- Holds a combat robot's radio switch, charging socket and power link, behind openings in the tail armour.
- Datum: the panel's centre, seen from inside the robot; x right, z up, in mm.
- Frame tubes at z ±76.2 have pilots for 4.2 mm tapping screws at x ±26.
- Radio switch at (18, −4): snaps into a 20 mm round hole.
- Charging socket at (−18, −4): 23.6 mm body, M3 screws at (−9.5, 12) and (9.5, −12) from its centre.
- Power link at (0, 30): body 22 × 12, M3 screws 16 either side.
- Room: a lifting arm swings beyond x −43; levers and the heads of their pivot screws move beyond x 44. Deck and floor lie at z ±88.9.
- Hand forces: 100 N on the link, 50 N on the others.
- One a year.

Pushing plugs in and out is this panel's only real load, as the armour takes the blows. It spans 152 mm between its screw rows. With 100 N on the link, the bending moment there is 3.2 N m. The sheet left beside the link's holes, 47 mm wide and 1.9 mm thick, sees about 115 MPa. With 50 N at the two round holes, where only 32 mm of width is left, the stress is about 100 MPa. 5052-H32 aluminium carries both.

The outline is 76 × 172 mm. That overlaps both frame tubes, stays 5 mm clear of the lifting arm and ends 2.9 mm short of deck and floor.

It is a flat laser-cut piece with no bends. The link's opening is 22.5 × 12.5 mm, and the small holes are 3.4 mm for M3. Hidden behind the armour, it is left without paint.

CAD program (CadQuery, mm):

```python
"""Service panel, seen from inside the robot.

x counts from the middle of the robot, so the panel's centre lies at x -94; y is the height z.
The sockets' screws are listed as seen from outside, so their x is turned round when they are placed.
"""

import cadquery as cq

BOTH = (1, -1)
TUBE = 25.4
DECK_T = 1.9
M3_HOLE = 3.4
PANEL_HOLE = 4.5
DEPTH = 177.8
HALF = DEPTH / 2
OUTER_Z = HALF - TUBE / 2
PLATE_Z = 86  # half the panel's height
ROCKER_HOLE = 20
SERVICE_X = -94
SERVICE_W = 76
SERVICE_SCREW = 26
ROCKER_AT, CHARGE_AT, LINK_AT = (SERVICE_X + 18, -4), (SERVICE_X - 18, -4), (SERVICE_X, 30)
CHARGE_HOLE, CHARGE_SCREWS, LINK_HOLE, LINK_SCREWS = 24, ((9.5, 12), (-9.5, -12)), (22.5, 12.5), ((16, 0), (-16, 0))  # XLR size D; XT90
SERVICE_SCREWS_X = (SERVICE_X - SERVICE_SCREW, SERVICE_X + SERVICE_SCREW)


def mirrored(stations):
    return [side * s for s in stations for side in BOTH]


link_opening = (
    cq.Workplane("XY")
    .center(*LINK_AT)
    .rect(*LINK_HOLE)
    .extrude(DECK_T)
    .edges("|Z")
    .fillet(1)
)

panel = (
    cq.Workplane("XY")
    .center(SERVICE_X, 0)
    .rect(SERVICE_W, 2 * PLATE_Z)
    .extrude(DECK_T)
    .edges("|Z")
    .fillet(3)
    .cut(link_opening)
)

panel = (
    panel.copyWorkplane(cq.Workplane("XY", origin=(0, 0, DECK_T)))
    .pushPoints([(x, z) for x in SERVICE_SCREWS_X for z in mirrored([OUTER_Z])])
    .hole(PANEL_HOLE)
    .copyWorkplane(cq.Workplane("XY", origin=(0, 0, DECK_T)))
    .pushPoints([ROCKER_AT])
    .hole(ROCKER_HOLE)
    .copyWorkplane(cq.Workplane("XY", origin=(0, 0, DECK_T)))
    .pushPoints([CHARGE_AT])
    .hole(CHARGE_HOLE)
    .copyWorkplane(cq.Workplane("XY", origin=(0, 0, DECK_T)))
    .pushPoints([(x - dx, z + dz) for (x, z), screws in ((CHARGE_AT, CHARGE_SCREWS), (LINK_AT, LINK_SCREWS)) for dx, dz in screws])
    .hole(M3_HOLE)
)

result = panel
```
